- A reducing wheel in a small toy gearbox. It runs loose on a 2 mm steel pin.
- Datum: its inner end on the pin's axis, X along the pin.
- Room on the pin: 5.6 mm from the datum to the next gear or, in the last stage, to the case's boss round the pin.
- Driven by 13 teeth at 11.5 mm centres, lying at X −0.4 to 2.6. In the first stage the driver has 9 teeth, at 10.5 mm, lying at X 0.4 to 3.4.
- Drives 33 teeth at 11.5 mm centres, lying at X 3.2 to 5.2; in the last stage at X 2.95 to 5.65.
- Mating gears: module 0.5, 20° pressure angle. The small ones have +0.2 profile shift, the large ones −0.2.
- Load: 11 N at the last mesh with the motor at its current limit. Speed up to 3,300 rpm.
- Greased, in a closed case.
- Six a product, 360,000 a year.

The mating teeth and centres call for 33 teeth on the driven side and 13 on the driving side, moulded as one piece so that no joint carries the torque. Acetal runs well on a steel pin, and the bore is 2.12 mm.

The large wheel is 17.3 mm across with a 2 mm face. A hub 0.4 mm high keeps its teeth off whatever lies below. The small gear is 3 mm long and covers the next wheel's face, except in the last stage. Overall length is 5.4 mm, which leaves 0.2 mm of float. The small gear's +0.2 shift thickens the roots of its 13 teeth, which would otherwise be more undercut; the large wheel's −0.2 keeps the centres.

In the last stage the teeth overlap by 2.45 mm, so root stress is about 11 / (2.45 × 0.5 × 0.3) = 30 MPa. Sharp corners at the roots can about double the stress there and bring it close to acetal's yield of some 65 MPa. Both gears therefore have a root radius of 0.12 mm. That is 0.16 of the small gear's tooth thickness at the root, and holds the rise to about 1.5 times, or 30 × 1.5 = 45 MPa, which acetal bears for short stalls. The mating tips stay 0.125 mm off the root, so they clear the radius. The gate lies in a ring sunk 0.55 mm into the web, clear of the neighbouring gear.

The part in CadQuery (millimetres):

```python
"""Compound gear. Its inner end is at z = 0, and Z here is the brief's X."""

import math
import cadquery as cq

GATE_SINK = 0.55  # a gate beside a running or seating face lies this far below it
PRESSURE_ANGLE = 20
BACKLASH = 0.12  # off each tooth, in modules
TOOTH_ROOT = 0.24  # radius in the corners at the teeth's roots, in modules; it ends below the mating tips
LEAD_SMALL = 0.3
FINE = 0.5  # module of the reducer
FINE_SMALL = 13
FINE_LARGE = 33
FINE_SHIFT = 0.2
FINE_HUB = 0.4
FINE_FACE = 2
FINE_STEP = 2.8
FINE_FLOAT = 0.2
FINE_LONG = 2 * FINE_STEP - FINE_FLOAT
FINE_BORE = 2.12
FINE_WEB = (5, 12.5)  # the recess in a wheel's web: inner and outer diameter
GEAR_PIN_BOSS = 4.4


def lead_in(d, size):
    """The chamfer at the mouth of a bore that runs along +Z from z = 0."""
    return cq.Workplane(obj=cq.Solid.makeCone(d / 2 + size, d / 2 - 0.1, size + 0.1))


def polar(radius, angle):
    return radius * math.cos(math.radians(angle)), radius * math.sin(math.radians(angle))


def teeth(count, module=1, shift=0):
    """The outline of an involute gear with a tooth on +X."""
    pitch = count * module / 2
    base = pitch * math.cos(math.radians(PRESSURE_ANGLE))
    tip, root = pitch + (1 + shift) * module, pitch - (1.25 - shift) * module

    def involute(radius):
        roll = math.acos(min(base / radius, 1))
        return math.degrees(math.tan(roll) - roll)

    thickness = module * (math.pi / 2 + 2 * shift * math.tan(math.radians(PRESSURE_ANGLE)) - BACKLASH)
    foot = math.degrees(thickness / 2 / pitch) + involute(pitch)
    start = max(base, root + 0.1 * module)
    flank = [(r, foot - involute(r)) for r in (start, (3 * start + 2 * tip) / 5, tip)]
    outline = cq.Workplane().moveTo(*polar(root, -foot))
    for turn in (360 * k / count for k in range(count)):
        before, after = ([polar(r, turn + way * a) for r, a in flank] for way in (-1, 1))
        outline = (
            outline.lineTo(*before[0])
            .threePointArc(before[1], before[2])
            .lineTo(*after[2])
            .threePointArc(after[1], after[0])
            .lineTo(*polar(root, turn + foot))
            .lineTo(*polar(root, turn + 360 / count - foot))
        )
    return (
        cq.Sketch()
        .face(outline.close().val())
        .vertices()
        .filter(lambda v: v.Center().Length < root + 0.05 * module)
        .fillet(TOOTH_ROOT * module)
        .reset()
    )


def web_recess(face):
    """The ring that is sunk in the web of a reducer wheel, whose face lies at that height; the gate is on its floor."""
    inner, outer = FINE_WEB[0] / 2, FINE_WEB[1] / 2
    draft = GATE_SINK * math.tan(math.radians(15))
    return (
        cq.Workplane("XZ")
        .polyline(
            [
                (inner, face),
                (outer, face),
                (outer - draft, face + GATE_SINK),
                (inner + draft, face + GATE_SINK),
            ]
        )
        .close()
        .revolve(360, (0, 0), (0, 1))
    )


wheel = (
    cq.Workplane(origin=(0, 0, FINE_HUB))
    .placeSketch(teeth(FINE_LARGE, FINE, -FINE_SHIFT))
    .extrude(FINE_FACE)
)
pinion = (
    cq.Workplane(origin=(0, 0, FINE_HUB + FINE_FACE))
    .placeSketch(teeth(FINE_SMALL, FINE, FINE_SHIFT))
    .extrude(FINE_LONG - FINE_HUB - FINE_FACE)
)

result = (
    cq.Workplane()
    .circle(GEAR_PIN_BOSS / 2)
    .extrude(FINE_HUB)
    .union(wheel)
    .union(pinion)
    .cut(web_recess(FINE_HUB))
    .cut(cq.Workplane().circle(FINE_BORE / 2).extrude(FINE_LONG))
    .cut(lead_in(FINE_BORE, LEAD_SMALL))
)
```
